A short shaft brings a welding robot's last drive into the wrist, from a belt pulley to a small mitre gear. Datum: the point where the two gears' axes meet.
- Mitre gear: 6 mm bore, from 8 to 20, M3 set screw; mean tooth radius 8.5.
- Two 8 × 19 × 6 bearings, from 21 to 27 and 47 to 53, inner rings pressed on.
- Pulley: 8 mm bore, from 53 to 71, M3 set screw; its nose bears on the outer bearing.
- Torque 0.66 N m peak, at up to 5,000 rpm.
- Gear and pulley must come off by hand, without marking the shaft.
- For 400 robots a year, one in each.

The gear overhangs the first bearing, so bending decides, not torque. The teeth push with 0.66 / 0.0085 = 78 N, about 83 N with the separating force. At the end of the gear's flat, 10.5 behind the teeth, that is about 50 MPa in the remaining 5.5 mm. Turned C45 carries it.

The shaft is 63 long. An 11 mm collar, 1 wide, separates gear and bearing and gives both a stop. The bearing length is 8.005, so the inner rings grip. Beyond 53 it drops to 7.98, and the gear's end is 5.98, so pulley and gear slide on.

Each set screw lands on a flat 0.5 deep. The burr it raises stays below the round, and the hubs still come off.

CAD program (FreeCAD, mm):

```python
"""Cross shaft."""

import FreeCAD as App
import Part
from FreeCAD import Vector

TIGHT = 0.005  # interference of a bearing's seats: k5 on a shaft, M6 in a housing

FLAT = 0.5  # depth of a set screw's flat
PULLEY_X = 53
MITRE_BACK = 20
MITRE_BORE = 6
SHAFT_SEAT = MITRE_BACK + 1  # where the first bearing behind a mitre gear begins

WRIST_PULLEY_L = 18
SHAFT_END = PULLEY_X + WRIST_PULLEY_L
SLIDE = 0.02
GEAR_END, PULLEY_END = (MITRE_BORE - SLIDE, 8, MITRE_BACK), (8 - SLIDE, PULLEY_X + 0.5, SHAFT_END)
GEAR_FLAT, PULLEY_FLAT = (MITRE_BORE, 8, MITRE_BACK - 1, FLAT), (8, PULLEY_X + 1, SHAFT_END, FLAT)
CROSS_SHAFT = [GEAR_END, (11, MITRE_BACK, SHAFT_SEAT), (8 + TIGHT, SHAFT_SEAT, PULLEY_X), PULLEY_END], [GEAR_FLAT, PULLEY_FLAT]


def shaft_section(steps):
    c, points = 0.3, [(d / 2, z) for d, a, b in steps for z in (a, b)]
    (r0, a), (r1, b) = points[0], points[-1]
    return [(0, a), (r0 - c, a), (r0, a + c), *points[1:-1], (r1, b - c), (r1 - c, b), (0, b)]


def shaft(steps, flats):
    points = [Vector(0, r, z) for r, z in shaft_section(steps)]
    section = Part.Face(Part.makePolygon(points + points[:1]))
    piece = section.revolve(Vector(0, 0, 0), Vector(0, 0, 1), 360)
    for d, a, b, deep in flats:
        piece = piece.cut(Part.makeBox(d / 2 + deep, 2 * d, b - a, Vector(d / 2 - deep, -d, a)))
    return piece


result = shaft(*CROSS_SHAFT)
Part.show(result)
```
